Inside each track arm of a toy car, a row of gears carries the drive from a central shaft to a sprocket at either end. This idler is used twice in each direction, so eight to a car and 800,000 a year. Measured from the shaft, the idlers' fixed 2 mm steel pins stand at 10.8 and 24.0 mm in a straight line. The central gear has 14 teeth and the sprocket's gear 36, both acetal of module 0.6. The sprocket's gear has teeth 4 mm wide, and thrust faces lie 0.6 mm beyond them on both sides. At stall the shaft gives 40 mN m, which may all go one way if the other end is free. The arm is closed and greased.

Two equal idlers stand 13.2 mm apart, and at module 0.6 that makes 22 teeth. The same gear then fits the first distance too: 0.6 x (14 + 22) / 2 = 10.8 mm.

Moulded nylon runs well in grease on a steel pin, and differs from the acetal of the central gear and the sprocket's gear, which limits wear there. Where two idlers mesh, nylon runs on nylon and wears faster. That mesh relies on the grease, and is the first to inspect for wear in a running test.

If one direction takes the whole load, the tooth force is 40 / 4.2 = 9.5 N. An idler in a straight row passes it on, so its pin feels 19 N. The hub is 4.8 mm long, 0.4 mm proud of the teeth on each side, which brings the bore's pressure to about 2 MPa and leaves 0.2 mm to each thrust face. The bore is 2.15 mm.

Both faces are dished 1.2 mm deep, to keep the section even in the mould. The gear is the same from either side, so it cannot be fitted the wrong way round.

The model, in build123d:

```python
"""Idler. z is its own axis, not the shaft's, and z = 0 is one face of the teeth."""

import math
from build123d import *

DRAFT, FINE_DRAFT = 1.0, 0.6
PLAY = 0.15  # of the bore on its pin, on the diameter
PIN = 2  # ISO 2338
ARM_MODULE = 0.6
BACKLASH = 0.12
IDLER_TEETH = 22
ARM_GEAR_WIDTH = 4
GEAR_HUB = 0.4
ARM_DISH = 1.2


def lean(height, angle=DRAFT):
    return abs(height) * math.tan(math.radians(angle))


def outline(points, z, grow=0.0):
    """A counter-clockwise plan at the height z, moved outward by grow."""
    flat, spots = [Vector(p[0], p[1], z) for p in points], []
    for a, b, c in zip(flat[-1:] + flat, flat, flat[1:] + flat[:1]):
        m, n = ((q - p).normalized().cross(Vector(0, 0, 1)) for p, q in ((a, b), (b, c)))
        spots.append(b + (m + n) * (grow / max(1 + m.dot(n), 0.4)))
    corners, edges = [k for k, p in enumerate(points) if len(p) == 2], []
    for i, j in zip(corners, corners[1:] + [corners[0] + len(points)]):
        run = [spots[k % len(spots)] for k in range(i, j + 1)]
        edges.append(Edge.make_line(*run) if len(run) == 2 else Edge.make_spline(run))
    return Wire(edges)


class Post(BasePartObject):
    """A round boss or hole, d across at z0, that narrows toward z1 by the draft."""

    def __init__(self, d, z0, z1, draft=FINE_DRAFT, mode=Mode.ADD):
        plane = Plane((0, 0, z0), x_dir=(1, 0, 0), z_dir=(0, 0, z1 - z0))
        tip = d / 2 - lean(z1 - z0, draft)
        solid = Solid.make_cone(d / 2, tip, abs(z1 - z0), plane) if draft else Solid.make_cylinder(d / 2, abs(z1 - z0), plane)
        super().__init__(solid, mode=mode)


class Bore(Post):
    """A hole, d across at z0, that runs to z1 and has a lead-in at z0."""

    def __init__(self, d, z0, z1, draft=0.0, lead=0.3):
        super().__init__(d, z0, z1, draft, Mode.SUBTRACT)
        Post(d + 2 * lead, z0, z0 + math.copysign(lead + 0.1, z1 - z0), 45, Mode.SUBTRACT)


class Turned(BasePartObject):
    """A section of (radius, z) points revolved about z."""

    def __init__(self, points, mode=Mode.ADD):
        section = Plane.XZ * Face(outline(points, 0))
        super().__init__(Solid.revolve(section, 360, Axis.Z), mode=mode)


class Teeth(BaseSketchObject):
    """A 20 degree involute gear with a tooth on +x."""

    def __init__(self, module, count, shift=0.0, rotation=0.0):
        pitch, angle = module * count / 2, math.radians(20)
        base, tip, root = pitch * math.cos(angle), pitch + module * (1 + min(shift, 0.25)), pitch - module * (1.25 - shift)
        involute = lambda r: math.tan(a := math.acos(min(base / r, 1))) - a
        thick = module * (math.pi / 2 + 2 * shift * math.tan(angle)) - BACKLASH / 2
        half = lambda r: thick / (2 * pitch) + involute(pitch) - involute(r)
        start, edges = max(base, root), []
        radii = [root] * (root < base - 0.15) + [start + (tip - start) * k / 3 for k in range(4)]
        radii[0] = root
        spot = lambda r, a: Vector(r * math.cos(a), r * math.sin(a))
        for k in range(count):
            mid, step = 2 * math.pi * k / count, 2 * math.pi / count
            rise, fall = ([spot(r, mid + way * half(r)) for r in radii] for way in (-1, 1))
            edges += [Edge.make_spline(rise), Edge.make_three_point_arc(rise[-1], spot(tip, mid), fall[-1]), Edge.make_spline(fall[::-1])]
            edges.append(Edge.make_three_point_arc(fall[0], spot(root, mid + step / 2), spot(root, mid + step - half(root))))
        super().__init__(Face(Wire(edges)), rotation=rotation)


def dish(inner, outer, width, depth):
    """Cores a gear's web out from both faces."""
    for z, way in ((0, 1), (width, -1)):
        Turned([(inner, z), (inner + 0.1, z + way * depth), (outer - 0.1, z + way * depth), (outer, z)], Mode.SUBTRACT)


with BuildPart() as gear:
    with BuildSketch():
        Teeth(ARM_MODULE, IDLER_TEETH)
    extrude(amount=ARM_GEAR_WIDTH)
    dish(2.4, 4.4, ARM_GEAR_WIDTH, ARM_DISH)
    Post(4.4, -GEAR_HUB, ARM_GEAR_WIDTH + GEAR_HUB, 0)
    Bore(PIN + PLAY, -GEAR_HUB, ARM_GEAR_WIDTH / 2, lead=0.2)
    Bore(PIN + PLAY, ARM_GEAR_WIDTH + GEAR_HUB, ARM_GEAR_WIDTH / 2, lead=0.2)

result = gear.part
```
